- A water jet must fling this arm aside; a spring brings it back to strike the sprinkler's body and step it round.
- Datum: a vertical pivot pin, 3.75 mm in diameter, z up, x along the jet in plan.
- Space on the pin: z 41.8 to 66.6.
- The jet is 4 mm thick, leaves the axis at z 29.5 and rises 23 degrees. It pushes with 4 to 10 N.
- At rest the arm lies along x and touches an anvil face at y -5.2, between x 10 and 17, z 43 to 46. It swings up to 118 degrees anticlockwise.
- For reversing, a latch stops it 20 degrees out, by contact 14 to 20 mm behind the pin, z 34 to 42.
- Return spring: coil 15.8 mm inside, from z 52 up; its 1 mm wire hooks in at x -8.6, z 48.5.
- Gritty water, 16 million blows. 100,000 a year.

The jet's faces are curved and must be alike on every arm, so it is a zinc die casting; only the hub needs reaming. Copper plate and lacquer protect it.

A vane steers the jet through a 4.5 mm window onto a spoon, which throws it 50 degrees aside. At 10 N that gives about 8 N of side push, some 60 mm from the pin. Vane and spoon do not overlap along the die's pull.

The hub is 24.4 mm long with a 4 mm bore. The 0.25 mm of play lets grit out, and the length keeps the tilt to about 0.6 mm at the spoon.

The arm is 6 mm thick, swells to 7.8 mm behind the hammer, and is pocketed to a 2 mm web at the tail. Beside the hub it is pocketed from one side only, so the necks keep 4 mm to bear the blows. A short hammer meets the anvil, a lug under the tail meets the latch, and small nubs centre the spring. Fatigue life is to be tested.

CAD program (FreeCAD, mm):

```python
"""Arm."""

from math import cos, radians, tan

import FreeCAD as App
import Part
from FreeCAD import Vector

NYLON_M4 = (9, 4.3, 0.8)
DRAFT = 1.5
SEAT_Z = 41
ANVIL_Y = -5.2
HUB_BORE = 4
HUB_D = 8.5
HUB_Z = SEAT_Z + NYLON_M4[2]
HUB_TOP = 66.2
ARM_W = 6
ARM_WEB = 2
SPOON_Z = 30
SPOON_ANGLE = 25
CHANNEL_H = 12.4
ARM_TAIL = [(-45.2, 46.2, 1), (-43.2, 44.2, 1), (-22.5, 44.2, 2), (-19.5, 42, 1), (-19.5, 34.5, 1), (-14, 34.5, 1), (-14, 42.4, 0.5),
            (-1, 42.4, 1), (-1, 51.6, 1), (-14.5, 51.6, 2), (-20.6, 59.8, 2), (-43.2, 59.8, 1), (-45.2, 57.8, 1)]
ARM_BEAM = [(1, 42.4), (5, 42.4), (14, 43.6), (21.5, 46.4, 1), (27.5, 33.6), (66, 51.6, 1), (58.7, 67.3, 1), (39.2, 58.2, 2), (20, 57.8, 3),
            (12, 51.6, 2), (1, 51.6)]
TAIL_POCKET = [(-42.8, 46.4, 1), (-22, 46.4, 2), (-19, 44.2, 2), (-3, 44.2), (-3, 49.8), (-15.6, 49.8, 3), (-21.7, 57.6, 1), (-42.8, 57.6, 1)]
BEAM_POCKET = [(3, 44.2), (13, 45.8), (20.5, 48.6, 0.5), (27.5, 54.5, 0.5), (25, 56.6, 0.5), (21.4, 56.4, 1), (12.6, 49.8), (3, 49.8)]
BACK_POCKET, BEAM_BACK = [*TAIL_POCKET[:2], *TAIL_POCKET[-2:]], [(33, 4.8, 10), (17, 4.8, 10), (10, ARM_W / 2)]
HUB = [(2.9, HUB_Z), (HUB_D / 2, HUB_Z + 0.4), (HUB_D / 2, HUB_TOP - 0.4), (2.9, HUB_TOP)]
ARM_PADS, NUB_Z, NUB = [(-34.5, 51.6, 5), (-23.5, 52, 4.6), (-6.2, 46.4, 2.4)], (51, 56.5), (3.4, 2.2, 0.8)
HAMMER = [(10.8, 43.6, 0.5), (16.5, 44.6, 0.5), (16.5, 46.4, 0.5), (10.8, 46.4, 0.5)]
VANE_FRONT = [(26.4, -3), (35.5, -2.2), (46.5, 3), (54, 4.2)]
VANE_BACK, VANE_H = [(26, -2.3), (35.5, 0.2, 20), (46, 5)], 10.6
SPOON_FACE = [(45.5, 2), VANE_BACK[-1], (47, 10.4), (61.4, 10.4, 10), (66.6, 4.2)]
SPOON_BACK = [(69.1, 4.2), (69, 4.8), (62.4, 12.6, 12), (47.3, 12)]
ARM_COIL_R = 8.4
HOOK_Z = 48.5
HOOK_AT = 167
SPRING_HOLE = 1.6
SPOON = App.Placement(Vector(0, 0, SPOON_Z), App.Rotation(Vector(0, 1, 0), -SPOON_ANGLE))


def outline(corners, inset=0):
    """A closed wire with rounded corners; an inset moves the sides of a counterclockwise one inward."""
    points = [Vector(*corner[:2]) for corner in corners]
    bends = []
    for i, corner in enumerate(corners):
        before = (points[i] - points[i - 1]).normalize()
        after = (points[(i + 1) % len(points)] - points[i]).normalize()
        inward = Vector(-before.y - after.y, before.x + after.x)
        point = points[i] + inward * (inset / (1 + before.dot(after)))
        if len(corner) == 2:
            bends.append([point])
            continue
        radius = corner[2] - inset if before.cross(after).z > 0 else corner[2] + inset
        half_turn = before.getAngle(after) / 2
        reach = radius * tan(half_turn)
        middle = point + (after - before).normalize() * (radius / cos(half_turn) - radius)
        bends.append([point - before * reach, middle, point + after * reach])

    edges = []
    for bend, following in zip(bends, bends[1:] + bends[:1]):
        if len(bend) == 3:
            edges.append(Part.Arc(*bend).toShape())
        edges.append(Part.LineSegment(bend[-1], following[0]).toShape())
    return Part.Wire(edges)


def prism(corners, height):
    """A straight block, half above and half below the plane of its outline."""
    base = Part.Face(outline(corners).translated(Vector(0, 0, -height / 2)))
    return base.extrude(Vector(0, 0, height))


def drafted(corners, start, end, taper=DRAFT):
    """A block between two offsets from XZ, narrowing by the taper with sharp corners kept sharp."""
    base = outline(corners)
    tip = outline(corners, abs(end - start) * tan(radians(taper)))
    solid = Part.makeLoft([base.translated(Vector(0, 0, start)), tip.translated(Vector(0, 0, end))], True, True)
    return solid.rotated(Vector(0, 0, 0), Vector(1, 0, 0), 90)


def rims(shape, reach):
    """The edges of the flat faces square to Y that lie within reach of the XZ plane."""
    return [
        edge
        for face in shape.Faces
        if isinstance(face.Surface, Part.Plane)
        and abs(face.Surface.Axis.y) > 0.99999
        and abs(face.CenterOfMass.y) < reach
        for edge in face.Edges
    ]


def arm_channels():
    """The jet's way behind the vane and in front of the spoon, each drafted toward its open side."""
    behind_vane = [*VANE_BACK, SPOON_FACE[2], SPOON_BACK[-1], (VANE_BACK[0][0], SPOON_BACK[-1][1])]
    before_spoon = [*SPOON_FACE, (SPOON_FACE[-1][0], SPOON_FACE[0][1])]
    for corners, draft, height in ((behind_vane, DRAFT, VANE_H), (before_spoon, -DRAFT, CHANNEL_H)):
        middle = SPOON * App.Placement(Vector(0, 0, (height - CHANNEL_H) / 2), App.Rotation())
        # the height is true at y = ARM_W
        spread = 2 * ARM_W * tan(radians(draft))
        low, high = height / 2 - spread, height / 2 + spread
        profile = Part.makePolygon([
            Vector(0, -ARM_W, -low),
            Vector(0, 3 * ARM_W, -high),
            Vector(0, 3 * ARM_W, high),
            Vector(0, -ARM_W, low),
            Vector(0, -ARM_W, -low),
        ])
        wedge = Part.Face(profile).extrude(Vector(100, 0, 0))
        channel = prism(corners, 2 * height).common(wedge)
        channel.Placement = middle * channel.Placement
        yield channel


half = ARM_W / 2
tail = drafted(ARM_TAIL, 0, half).fuse(drafted(ARM_TAIL, 0, -half))
tail = tail.makeFillet(0.7, rims(tail, ARM_W))

side_view = prism([(-60, -half), *VANE_FRONT, *SPOON_BACK, *BEAM_BACK, (-60, half)], 120)
side_view.Placement = SPOON * side_view.Placement
arm = (
    drafted(ARM_BEAM, 0, 14)
    .fuse(drafted(ARM_BEAM, 0, -14))
    .common(side_view)
    .fuse(tail)
)

for side, pockets in ((1, [TAIL_POCKET, BEAM_POCKET]), (-1, [BACK_POCKET])):
    for pocket in pockets:
        arm = arm.cut(drafted(pocket, side * ARM_WEB / 2, side * (ARM_WEB / 2 + ARM_W), taper=-3))
arm = arm.makeFillet(0.4, rims(arm, ARM_WEB))

for channel in arm_channels():
    arm = arm.cut(channel)

hub = Part.makePolygon([Vector(x, 0, z) for x, z in [(0, HUB_Z), *HUB, (0, HUB_TOP), (0, HUB_Z)]])
arm = arm.fuse(Part.Face(hub).revolve(Vector(0, 0, 0), Vector(0, 0, 1), 360))

for x, z, diameter in ARM_PADS:
    arm = arm.fuse(Part.makeCylinder(diameter / 2, ARM_WEB / 2 + 0.4, Vector(x, 0, z), Vector(0, -1, 0)))

nub_w, nub_h, nub_r = NUB
for z in NUB_Z:  # the upper nub runs through the hub and centres the spring
    nub = [(-nub_w / 2, z - nub_h / 2, nub_r), (nub_w / 2, z - nub_h / 2, nub_r),
           (nub_w / 2, z + nub_h / 2, nub_r), (-nub_w / 2, z + nub_h / 2, nub_r)]
    arm = arm.fuse(drafted(nub, 0, ARM_COIL_R - 1.4))
    if z == max(NUB_Z):
        arm = arm.fuse(drafted(nub, 0, 1.4 - ARM_COIL_R))

arm = arm.fuse(drafted(HAMMER, 0, -ANVIL_Y))

arm = arm.cut(Part.makeCylinder(HUB_BORE / 2, 100))
hook_x = ARM_COIL_R / cos(radians(HOOK_AT))
arm = arm.cut(Part.makeCylinder(SPRING_HOLE / 2, 2 * ARM_W, Vector(hook_x, ARM_W, HOOK_Z), Vector(0, -1, 0)))

result = arm.removeSplitter()
Part.show(result)
```
